Hose water must not get under the power connector of a servo motor. Design the seal between the connector and the flat top of its metal box.

All sizes are centred on the connector's axis. The connector has a 41.3 mm square flange, four M3 screws on a 31.75 mm square, and a round body of 31.75 mm that passes down into the box. The box's opening is 33.1 mm across at the face, and its flat top is about 45 mm square. The screws pull the flange down until 0.85 mm is left between the faces. Both faces are flat but painted or cast, not ground. Expect warm metal below 100 °C and some oil. 5,000 a year.

Two flat faces with a fixed gap call for a flat gasket. I take 1 mm nitrile sheet: squeezed to 0.85 it gives up 15 percent, enough to fill the roughness of paint and casting without bulging out. Nitrile stands the oil and the heat.

The outline is 41.9 mm square, 0.3 mm beyond the flange on each side, so a slightly shifted gasket still lies under the whole flange. The 32.25 mm hole clears the connector's body by 0.25 mm all round. At the narrowest place about 4 mm of rubber is clamped between the box's opening and the flange's edge.

The four screw holes are 3.4 mm, and the screws locate the gasket. It is cut with a steel-rule die, a cheap tool for a flat shape like this.

The model, in CadQuery:

```python
"""Power gasket."""

import cadquery as cq

CLEARANCE = {2.5: 2.7, 3: 3.4, 4: 4.5, 6: 6.6, 8: 9}
POWER = (41.3, 31.75, 34.9, 31.75)  # MIL-C-5015 shell 22, 1 3/8-18 UNEF
GASKET_T = 1


def square_of(pitch):
    return [(x * pitch / 2, y * pitch / 2) for x, y in ((1, 1), (-1, 1), (-1, -1), (1, -1))]


flange, pitch, _, rear = POWER

result = (
    cq.Workplane("XY")
    .rect(flange + 0.6, flange + 0.6)
    .extrude(GASKET_T)
    .edges("|Z")
    .fillet((flange + 0.6 - pitch) / 2)
    .cut(cq.Workplane("XY").circle(rear / 2 + 0.25).extrude(GASKET_T))
    .cut(cq.Workplane("XY").pushPoints(square_of(pitch)).circle(CLEARANCE[3] / 2).extrude(GASKET_T))
)
```
